- Carries one lower link pin of a tractor-mounted machine, ISO 730 category 2.
- Datum: the pin's axis.
- The pin has a seat 25 in diameter and 21 long, which goes through the lug and is welded. A 40 mm collar bears on the lug's outer face.
- The lug is welded to a front beam of S355 tube, 60 deep and 80 high. The beam's front face is 70 behind the axis and its top is level with the axis.
- Worst load, with the loaded machine lifted: 10 kN rearward and, as the machine is heavier on one side, about 6.5 kN upward, acting 30.5 mm outboard of the lug's outer face.
- Outdoors, with road shocks.
- 80 a year.

The link pushes beside the lug, so bending across the plate sets its thickness. With 15 mm plate the lever to its middle is 38 mm and the moment 380 N m. At the bore 69 mm of height is left: 380,000 / (69 x 15² / 6) = 147 MPa. A 10 mm plate would see about 310, too close to the yield of S355.

The upward load twists the plate as well: 6.5 kN on the same 38 mm is 247 N m, and 247,000 / (0.29 x 69 x 15²) = 55 MPa of shear. The direct push adds 10 MPa to the bending, so the 15 mm plate sees √(157² + 3 x 55²) = 184 MPa in all. That is about half the yield of S355, and the other half is the reserve for road shocks.

The lug meets the beam's face over 75 mm and hooks 50 mm back over its top, so the welds lie on two faces. The nose reaches 38 ahead of the axis with 30 mm corners, which leaves metal round the pin.

The bore is 25.3, so the pin slips in, and 6 mm of its seat stands out behind for the weld. Laser cutting gives this shape in one pass.

CAD program (build123d, mm):

```python
"""Hitch lug."""

from build123d import *

RAIL_H = 80
THICK = 15
RAIL_TOP = 300
RAIL_END = 3010
PIN_SEAT = 25
HITCH_Y = 3080
HITCH_Z = 300
HITCH_LUG = THICK
HITCH_NOSE = 38


def outline(points, plane=Plane.XY):
    """A closed outline; a third number rounds that corner."""
    with BuildSketch(plane) as sketch:
        with BuildLine():
            Polyline(*[p[:2] for p in points], close=True)
        make_face()
        for u, v, *radius in points:
            if radius and radius[0]:
                fillet(sketch.vertices().sort_by_distance((u, v))[0], radius[0])
    return sketch.sketch


def drill(plane, points, d, depth=None):
    """Holes at points of the plane: right through, or to a depth."""
    with Locations(plane), Locations(*points):
        Hole(d / 2, depth)


back, top = RAIL_END - HITCH_Y, RAIL_TOP - HITCH_Z
with BuildPart() as lug:
    extrude(outline([(back, top - RAIL_H + 5), (HITCH_NOSE, -40, 30), (HITCH_NOSE, 42, 30), (back - 50, 42, 10), (back - 50, top), (back, top)], Plane.YZ), amount=HITCH_LUG / 2, both=True)
    drill(Plane.YZ, [(0, 0)], PIN_SEAT + 0.3)

result = lug.part
```
